Please design the lid over the wire rolls of a robot's wire feeder. The operator looks through it at the rolls and swings it up to thread new wire. Measure from the hinge axis and its middle. The opening in the housing's top is about 216 mm wide near the hinge, narrows to 208, and ends 87 mm from the axis. Under it the rolls and their gears turn uncovered, about 43 mm below the flat top, and carry the welding voltage. The flat top reaches at least 115 mm to each side. The hinge is 60 mm wide with a knuckle of 4 mm radius; its flap lies on top of the lid and takes two M4 screws with nuts, 40 mm apart and 28 from the axis. It has 0.8 N m of friction and stops at 110°. Spatter lands on the lid, and people knock it. 1,200 a year.

It has to be seen through and survive knocks, which points to polycarbonate; acrylic could crack at the screw holes. A flat sheet is enough, so it is milled from 3 mm smoked stock with no tooling; a laser would char the edges of polycarbonate.

The lid is 226 mm wide. It overlaps the opening by 5 mm a side near the hinge and by 9 mm at the far end, and stays on the flat top. It starts 5 mm from the axis, just clear of the knuckle, and ends at 95, which is 8 mm past the opening.

It weighs about 73 g, with its centre 50 mm from the axis. With some 10 g of knob and screw, 70 mm out, it pulls with 0.043 N m. The hinge's 0.8 N m holds it wherever it is left. Lifting it takes about 12 N at the knob. A 16 mm finger hole would be simpler, but it would let a finger through to the turning gears and live rolls, only about 43 mm below. So the hole there is only 4.5 mm, and the knob covers it. The knob is 20 mm across, 15 high and straight-sided, so that cables find little to catch. It is of plastic with a blind M4 thread, and its screw and washer go in from below, so a hand on it touches no metal that a loose wire could make live. Corners have 8 mm radii.

CAD program (OpenSCAD, mm):

```openscad
// Door. The hinge axis runs along x, 5 mm above the lid's underside at z = 0; y points from it over the opening.

$fn = 96;

CLEARANCE_M4 = 4.5;
DOOR_HALF = 113;
HINGE_R = 4;
DOOR_END = 95;
CORNER_R = 8;
THICKNESS = 3;
HOLES = [[-20, 28], [20, 28], [0, 70]];  // for the hinge's screws and the knob's
eps = 0.01;

module oblong(u0, u1, v0, v1, r) {
    translate([u0 + r, v0 + r])
        offset(r)
            square([u1 - u0 - 2 * r, v1 - v0 - 2 * r]);
}

difference() {
    linear_extrude(THICKNESS)
        oblong(-DOOR_HALF, DOOR_HALF, HINGE_R + 1, DOOR_END, CORNER_R);
    for (spot = HOLES)
        translate([spot[0], spot[1], -eps])
            cylinder(d = CLEARANCE_M4, h = THICKNESS + 2 * eps);
}
```
